Three screws in the cover of a robot joint must be hidden and kept dry by a lid with no fastener to be seen.

The lid sits in a round recess in the cover, 93.8 mm across and 1.2 deep, with a flat floor. The screws lie in pockets up to 6.7 across, on a 75 circle; one screw's head stands up to 0.5 above the floor. Peelable tape, 0.5 thick and 85 to 92.6 across, holds the lid. A notch in the recess lets a flat tool under its edge.

The cover's top leans 11°, and water should run off. Hands press on the lid, and service staff lift it off and put it back with new tape. Temperature 0 to 45 °C. 1,200 a year.

The lid must be light, a little springy when pried up, and good-looking without finishing. ABS from a two-plate mould gives that, and at 1,200 a year the small mould pays.

It is 93 mm across, which leaves a 0.4 mm gap all round in the recess. The top is a shallow dome, 3.5 mm high at the centre, so water runs off and a pressing hand meets a curved shell, which is stiffer than a flat plate. The wall is 1.5 mm at the centre.

Underneath, a flat rim 4 mm wide matches the tape and lies wholly outside the screw pockets, so the seal is unbroken. The inside is hollowed to a dome as well, which clears the screw's head, keeps the wall near one thickness and avoids sink marks. The edge is 1.2 mm high and tapers by 0.05 mm, enough to leave the mould.

The part in build123d (millimetres):

```python
"""Large cap lid. z = 0 is the top of its edge, 1.7 above the recess's floor: 1.2 of edge and 0.5 of tape."""

import math
from types import SimpleNamespace as Sizes
from build123d import *

LEAD_IN = 0.5  # chamfer on bores, plugs and spigots
LARGE_SEAT = Sizes(r=58, collar=54.5, plug=49.5, throat=47, length=17, screw_at=9, count=24, d=3, screw=10, pin=4, pin_length=8, pin_in=4.5)
SMALL_SEAT = Sizes(r=44, collar=39.5, plug=35, throat=32.5, length=12.5, screw_at=6.5, count=16, d=2.5, screw=10, pin=3, pin_length=6, pin_in=3.5)
FOAM_FITTED = 2
SLIDE_RING = 0.5
LARGE = Sizes(
    name="Large", seat=LARGE_SEAT, d=4, r=58, out=72, ring=6, band=4,
    cut=35, slant=22, top=62, crown=5, lid=46.5, dome=3.5,
    # Size 25 hat-type strain wave gear with crossed roller bearing, its wave generator bored H6 to the shaft; bores of its two O-rings; the output flange's pocket
    gear_z=-60, spline=10, race=23, brim=3, gear=55, spline_r=42.5, flex=31.5, cam=12, gear_circle=51, gear_count=12, gear_screw=40, out_circle=38.5, out_count=16, out_screw=25,
    out_ring=66, front_ring=91, pocket=(19, 31, 7),
    # Frameless motor, its plates, bearings (6806), and the seals on both sides of the gear
    front=4, boss=24, boss_length=21, stator=42.5, air_gap=29, stack=18, winding=5, winding_room=1.5, rear_z=12, rear=4, rear_r=51.5, rear_circle=47.5, rear_screw=10,
    bearing=(15, 21, 7), seal=(14, 17.5, 4), nose_seal=(12.5, 16, 4), nose_drop=2.5, cam_seat=13, shaft_bore=10.75, rotor_seat=16.5, flat=12.6, tube=10,
    spring=Sizes(wide=3.4, waves=4, free=2),
    # Brake, encoders, their carrier with the tube's bearing (F6704), and board
    brake=35, brake_height=16, disc=27, brake_circle=31, brake_d=3, brake_screw=16, brake_grip=12, encoder=24, inner_encoder=16.5,
    carrier=43.5, leg=14, leg_circle=39, leg_sunk=5, guide=(10, 13.5, 4), post_circle=37.5, pad=(-26, -34, 10, -24), board=50, plug_x=35, harness_y=18, loop=12, phase_d=2,
    window=(44, -3, 37), notch=24, leads_y=-6,
)
SMALL = Sizes(
    name="Small", seat=SMALL_SEAT, d=3, r=44, out=55, ring=4, band=3,
    cut=27, slant=27, top=55, crown=4, lid=33, dome=2.5,
    # Size 17 gear
    gear_z=-45.5, spline=6.5, race=18, brim=2.5, gear=40, spline_r=30, flex=21.5, cam=8.5, gear_circle=37, gear_count=12, gear_screw=30, out_circle=27, out_count=16, out_screw=16,
    out_ring=45, front_ring=66, pocket=(14, 22, 5),
    # Motor, plates, bearings (6704) and seals
    front=3, boss=16, boss_length=15, stator=31.5, air_gap=19, stack=12, winding=4, winding_room=1, rear_z=8, rear=3, rear_r=39, rear_circle=35.5, rear_screw=8,
    bearing=(10, 13.5, 4), seal=(9, 12, 3), nose_seal=(8, 11, 3), nose_drop=2, cam_seat=8.5, shaft_bore=6.5, rotor_seat=11, flat=8.1, tube=6,
    spring=Sizes(wide=1.8, waves=3, free=1.4),
    # Brake, encoders, carrier, tube's bearing (F6701) and board
    brake=24, brake_height=14, disc=17.5, brake_circle=20.75, brake_d=2.5, brake_screw=12, brake_grip=8.5, encoder=18, inner_encoder=11.5,
    carrier=32, leg=11, leg_circle=28, leg_sunk=2, guide=(6, 9, 4), post_circle=27.5, pad=(-18, -25, 2, -20), board=36.5, plug_x=24, harness_y=11.7, loop=8.5, phase_d=1.3,
    window=(34, -4, 26), notch=16, leads_y=-4.5,
)
WALL = 4
NOSE = Sizes(land=2, angle=25, room=0.8)  # the shaft's land in the nose seal, the lead-in cone beyond it (DIN 3760), and the room before its end
GEAR_ROOM = 0.1
REGISTER = Sizes(out=1.5, wide=2, high=2.5, deep=3)
SPRING_ROOM = 1  # 0.85 to 1.4 at the limits of housing, plates, shaft and bearings
REAR_RECESS = 1
CARRIER_FLOOR, BOARD_BOSS = 2.5, Sizes(wide=6, high=3, inward=3.5)
CAP_POST = 5
BOARD = 1.6
SENSOR_GAP = 0.6
LID_RECESS = 1.2
LID_WALL = 1.5
LID_RIM = 4
LID_TAPER = 0.05
for j in (LARGE, SMALL):  # levels along the axis
    j.nose = -j.out + j.ring + j.band + FOAM_FITTED + SLIDE_RING
    j.race_z = j.gear_z + j.spline
    j.brim_z = j.race_z + j.race
    j.front_z = j.brim_z + j.brim
    j.shoulder = j.front_z + j.front
    j.stack_z = j.shoulder + j.winding_room + j.winding
    j.stack_top = j.stack_z + j.stack
    j.rear_top = j.rear_z + j.rear
    j.brake_z = j.rear_top - REAR_RECESS
    j.brake_top = j.brake_z + j.brake_height
    j.spring_z = j.brake_z - 1.5 - SPRING_ROOM
    j.seal_z = j.front_z - j.boss_length + 1
    j.bearing_z = (j.seal_z + j.seal[2] + 1.5, j.spring_z - j.bearing[2])  # the front one deep in the flexspline, close to the wave generator
    j.bearing_top = j.bearing_z[0] + j.bearing[2]
    j.cam_z = j.gear_z + 1
    j.nose_seal_z = j.gear_z - j.nose_seal[2]
    j.cone_z = j.gear_z - NOSE.land
    j.shaft_z = j.cone_z - round(j.nose_drop / 2 / math.tan(math.radians(NOSE.angle)), 1)
    j.encoder_z = j.brake_top - 4
    j.shaft_top = j.brake_top + 2.8
    j.encoder_top = j.shaft_top + 2
    j.set_z = (j.brake_top + 1.1, j.encoder_top + 1.3)
    j.head_z = j.encoder_top + SENSOR_GAP
    j.floor_z = j.head_z + BOARD
    j.floor_top = j.floor_z + CARRIER_FLOOR
    j.board_z = j.floor_top + BOARD_BOSS.high
    j.board_top = j.board_z + BOARD
    j.guide_z = j.board_z - 0.6 - j.guide[2]
    j.tube_z = -j.out + LEAD_IN
    j.tube_top = j.board_z
    j.boss_z = j.board_top + CAP_POST
    j.cup = j.brake + 0.5
    j.head_circle = j.brake - 2
    j.relief = j.head_circle - 2
    j.inside = j.r - WALL
    j.gear_bore = j.gear + GEAR_ROOM
    j.gear_pilot = j.spline_r + 1
    j.register = j.stator + REGISTER.out


def dome_section(r, z, rise, below):
    """A spherical crown of that radius and rise, on the corners below it."""
    sphere = (r * r + rise * rise) / (2 * rise)
    with BuildSketch(Plane.XZ) as section:
        with BuildLine():
            RadiusArc((0, z + rise), (r, z), sphere)
            Polyline((r, z), *below, (0, z + rise))
        make_face()
    return section.sketch


def lid_outside(j):
    return dome_section(j.lid, 0, j.dome, [(j.lid - LID_TAPER, -LID_RECESS), (0, -LID_RECESS)])


def lid_inside(j):
    return dome_section(j.lid - LID_RIM, -LID_RECESS, j.dome - LID_WALL + LID_RECESS, [(0, -LID_RECESS)])


j = LARGE

with BuildPart() as part:
    revolve(lid_outside(j), Axis.Z)
    revolve(lid_inside(j), Axis.Z, mode=Mode.SUBTRACT)

result = part.part
```
